- Core of a robot's forearm, between elbow fork and wrist. It also carries the forearm's covers.
- Datum: elbow axis, distances toward the wrist.
- Elbow fork: shoulder at 48 mm, then a spigot 21.7 mm in diameter and 30 mm long.
- Wrist plug: shoulder at 262 mm, with an equal spigot pointing back to the elbow.
- Each spigot is glued in, and has a 5 mm cross hole in its middle for a spring pin. Both holes point the same way.
- Covers: a 5 mm spring pin at 110 mm, square to the other two, locates them.
- Room: the covers clamp on this part at 110 and 215 mm, with seats hollowed to 30 mm in diameter, so its outside must be 30 mm. Their end wall near the wrist has a 31 mm hole for it.
- Load: 15 N sideways at 312 mm, in slow swings to and fro.
- Dry indoor air; dark finish preferred.
- Quantity: twenty a year.

Two spigots, three pins and the covers' seats define this part, so plain drawn tube is enough: sawn to length, drilled and anodised black.

I choose 6061-T6, 30 × 4 mm, whose outside fits the covers' seats. Its 22 mm bore leaves 0.3 mm on the spigots for glue. The length is 214 mm, from shoulder to shoulder, so both fittings seat on its ends and set the arm's length.

The load is small. At the elbow end it makes 15 × 0.264 = 4 N m, and with a section modulus of 1,884 mm³ that's 2 MPa. The 4 mm wall is there for the pins, which need a bearing length in thin metal if the holes aren't to wear oval under the swinging.

The two end holes, at 63 and 247 mm, are drilled in one direction. The cover's hole at 110 mm is turned by 90° and lies clear of both spigots, so its pin passes through the empty bore.

The part in build123d (millimetres):

```python
"""Forearm tube."""

from build123d import *

UP = (0, 0, 1)
BACK = (1, 0, 0)
RIGHT = (0, 1, 0)
ARM_TUBE, ARM_WALL, SPIGOT_L, CROSS_PIN = 30, 4, 30, 5
CLEVIS_REACH = 48
PLUG_AT = 262
FOREARM_SCREWS = (110, 215)
FOREARM_TUBE = (CLEVIS_REACH, PLUG_AT)


def at(origin=(0, 0, 0), along=UP, across=None):
    """A place with its z along one direction and its x along the other."""
    across = across or (BACK if abs(Vector(along).X) < 1e-6 else Vector(RIGHT).cross(Vector(along)))
    return Plane(origin, across, along).location


def boss(diameter, spots, along, length, mode=Mode.ADD):
    with Locations(*[at(spot, along) for spot in spots]):
        Cylinder(diameter / 2, length, align=(Align.CENTER, Align.CENTER, Align.MIN), mode=mode)


def drill(diameter, spots, along, depth):
    boss(diameter, spots, along, depth, Mode.SUBTRACT)


def link_tube(diameter, wall, span, screws, screw_way, hole=4):
    """A limb's tube along z from its joint, with a pin hole at each end and holes for its shells' screws or pin."""
    boss(diameter, [(0, 0, span[0])], UP, span[1] - span[0])
    drill(diameter - 2 * wall, [(0, 0, span[0])], UP, span[1] - span[0])
    drill(CROSS_PIN, [(-diameter, 0, span[0] + SPIGOT_L / 2), (-diameter, 0, span[1] - SPIGOT_L / 2)], BACK, 2 * diameter)
    drill(hole, [Vector(0, 0, z) - Vector(screw_way) * diameter for z in screws], screw_way, 2 * diameter)


with BuildPart() as tube:
    link_tube(ARM_TUBE, ARM_WALL, FOREARM_TUBE, FOREARM_SCREWS[:1], RIGHT, CROSS_PIN)

result = tube.part
```
